A robot's round head nods on a fixed yoke inside it. The stem enters through a slot in the head's underside, and when the head nods, one end of that slot comes out of the neck. A child's finger must not get in there. Design the piece that closes it, 300 a year.

The datum is the ball's centre. The head's shells have an inside radius of 124.5 mm and nod 15 degrees each way. Their slot is 28 mm wide and 105 mm long, front to rear. The neck hides all within 58 mm of the vertical axis.

The yoke's flat floor has its underside at -62 mm, with two 3.4 mm holes 31 mm left and right of the axis. The stem's top flange, 44 mm across, must pass through your piece from below when the yoke is fitted. The yoke turns with the stem and doesn't nod.

Because the shells slide round a fixed centre, the shield can be a piece of a smaller ball. Its outside radius is 123.5 mm, 1 mm inside the shells at every nod.

The slot's end lies 25 degrees from the vertical. With 15 degrees of nod that becomes 40, or 79 mm from the axis. The shield reaches 83 mm to front and rear. In its middle is a 45 mm hole that passes the stem's flange; the hole always stays hidden inside the neck.

A double-curved skin with posts suits injection moulding in ABS, with a 2 mm wall. Two posts rise to the yoke's floor, 31 mm from the axis. They are 6 mm thick at the top and 0.6 degrees of draft widens them downward, so the shield is 72 mm wide to hold their feet. A 2.3 mm hole runs through each post. It takes a tapping screw from above, and cores the post so that it doesn't sink.

Alone, the skin would be too weak beside the middle hole, where only two strips 13.5 mm wide are left. A child's finger that pushes with 20 N, 70 mm from the axis, has a lever of 67 mm and bends them with 1340 N mm. Their section modulus is 26 mm³ together, so they would see 52 MPa, and ABS yields at about 40. The shield's end would give way by 7 mm or more, and let the finger in. So two upright ribs stand on the skin's inside, 18 mm high in the middle and 1.3 mm thick at the foot, with 0.6 degrees of draft. Their inner faces stand 24 mm left and right of the axis, clear of the flange and the posts, and their level tops run out into the skin 63 mm to front and rear. The shells hide any sink mark under them. With the ribs the section modulus is 189 mm³. That brings the stress down to 7 MPa and the bending to about 1 mm. The posts bend too: they stand in one line across, 56 mm long, and alone would let the end in by 7 mm or more. But when the shield has rocked by 1 mm, its other end rests on the inside of the shells. So the pushed end gives way by about 2 mm in all, and the gap of 3 mm under the shells keeps the finger out.

The model, in FreeCAD:

```python
"""Chin shield. It turns with the yoke and lies 1 inside the shells, so that no nod opens the head to a finger."""

import math
import FreeCAD as App
import Part
from FreeCAD import Vector

COLLAR_BOTTOM = 1186
HEAD_Z = 1378
HEAD_R = 127
SHIELD, SHIELD_R, SHIELD_T, SHIELD_POSTS, SHIELD_POST = (166, 72), 123.5, 2, 31, (6, 2.3)  # it shuts the slot from inside; post: outside and hole
SHIELD_RIB = (24, 1.3, 18)  # ribs beside the middle hole, against a finger's push: inner face from the axis, thickness at the foot, height in the middle
PRESS = 0.01
HOUSING_L = 40
YOKE_BASE = -62
YOKE_PILOT = 20
PAN_TOP = HEAD_Z + YOKE_BASE - COLLAR_BOTTOM
PAN_SHAFT = [(19.98, -30, -8), (25 + PRESS, -8, HOUSING_L), (29, HOUSING_L, PAN_TOP - 8), (44, PAN_TOP - 8, PAN_TOP), (YOKE_PILOT - 0.1, PAN_TOP, PAN_TOP + 2.5)]
SIDES = (1, -1)


def tan(degrees):
    return math.tan(math.radians(degrees))


SHIELD_SCREWS = [(s * SHIELD_POSTS, 0) for s in SIDES]


def ball(radius):
    """A sphere whose poles lie to the sides, and whose seam lies on top."""
    return Part.makeSphere(radius).rotated(Vector(0, 0, 0), Vector(0, 1, 0), -90)


def shield_slot():
    """The outline seen from above, rounded to front and rear, drawn down through the head."""
    r = SHIELD[1] / 2
    y = SHIELD[0] / 2 - r
    outline = Part.Wire([
        Part.Arc(Vector(r, y, 0), Vector(0, y + r, 0), Vector(-r, y, 0)).toShape(),
        Part.LineSegment(Vector(-r, y, 0), Vector(-r, -y, 0)).toShape(),
        Part.Arc(Vector(-r, -y, 0), Vector(0, -y - r, 0), Vector(r, -y, 0)).toShape(),
        Part.LineSegment(Vector(r, -y, 0), Vector(r, y, 0)).toShape(),
    ])
    return Part.Face(outline).extrude(Vector(0, 0, -HEAD_R))


def shield_post_hole(post):
    """The screw's pilot; it widens toward the outside, and cores the post."""
    return Part.makeCone(SHIELD_POST[1] / 2, SHIELD_POST[1] / 2 + SHIELD_R * tan(0.6), SHIELD_R, post, Vector(0, 0, -1))


def shield_rib(side):
    """It stands upright beside the middle hole; its level top runs out into the skin to front and rear."""
    inner, thickness, height = SHIELD_RIB
    foot = -math.sqrt((SHIELD_R - SHIELD_T) ** 2 - inner**2)
    faces = ((inner, 1, (-SHIELD_T, height)), (inner + thickness, -1, (height, -SHIELD_T)))
    section = [Vector(side * (x + way * up * tan(0.6)), -SHIELD_R, foot + up) for x, way, levels in faces for up in levels]
    rib = Part.Face(Part.makePolygon(section + section[:1])).extrude(Vector(0, 2 * SHIELD_R, 0))
    return rib.common(ball(SHIELD_R - SHIELD_T / 2))


shield = shield_slot().cut(Part.makeCylinder((PAN_SHAFT[-2][0] + 1) / 2, HEAD_R, Vector(0, 0, -HEAD_R)))
shield = shield.common(ball(SHIELD_R).cut(ball(SHIELD_R - SHIELD_T)))
for s in SIDES:
    shield = shield.fuse(shield_rib(s))
for x, y in SHIELD_SCREWS:
    post = Vector(x, y, YOKE_BASE)
    cone = Part.makeCone(SHIELD_POST[0] / 2, SHIELD_POST[0] / 2 + SHIELD_R * tan(0.6), SHIELD_R, post, Vector(0, 0, -1))
    shield = shield.fuse(cone.common(ball(SHIELD_R - SHIELD_T / 2)))
    shield = shield.cut(shield_post_hole(post))

result = shield.removeSplitter()
Part.show(result)
```
